- Two identical pieces form a partition across a motor housing, just above the motor's fan. Air must pass down through the fan and not return round its edge.
- Needed: 8,000 a year.
- Datum: the shaft's axis.
- Housing: 132 mm inside diameter.
- Fan: 80 mm across, its blades 4 mm below the partition.
- Motor: a bearing seat, 32 mm across, comes down through the middle.
- Supports: two posts with M4 studs, opposite each other, 58 mm from the axis. They clamp both pieces.
- The pieces go in from the sides, after motor and fan are in place.
- Warm, dusty air; no load but the airflow.

The opening must be smaller than the fan, or air would slip back past the blade tips. It is 64 mm, above an 80 mm fan, and leaves 16 mm all round the bearing seat. A whole ring with that opening couldn't pass the fan, hence the two halves.

Each is a flat piece of 1 mm galvanised steel, laser cut, with no bends. It runs 6 mm past the centre line through the posts. Turned half round and laid on its twin, it overlaps by 12 mm, so there is no open joint and both halves share the same two studs through 4.5 mm holes.

The outer edge has a radius of 65.2 mm. That leaves 0.8 mm to the housing: enough to slide the housing over, and little for air to leak through.

The model, in CadQuery:

```python
"""Baffle. One of two halves that lap at the standoffs, just over the fan: it draws its air down past the motor and can't send it back"""

import cadquery as cq

SHELL_R = 67
SHELL_T = 1
TIE_R, TIE_AT = 58, -32  # the posts: distance from the shaft's axis, and angle
BAFFLE_T = 1
FAN_EYE = 64

# drawn with the posts along X, then turned to TIE_AT
half = (
    cq.Workplane("XY")
    .box(2 * SHELL_R, 2 * SHELL_R, BAFFLE_T, centered=(True, False, False))
    .translate((0, -6, 0))
)

baffle = (
    cq.Workplane("XY")
    .circle(SHELL_R - SHELL_T - 0.8)
    .circle(FAN_EYE / 2)
    .extrude(BAFFLE_T)
    .intersect(half)
    .pushPoints([(TIE_R, 0), (-TIE_R, 0)])
    .circle(4.5 / 2)
    .cutThruAll()
    .rotate((0, 0, 0), (0, 0, 1), TIE_AT)
)

result = baffle
```
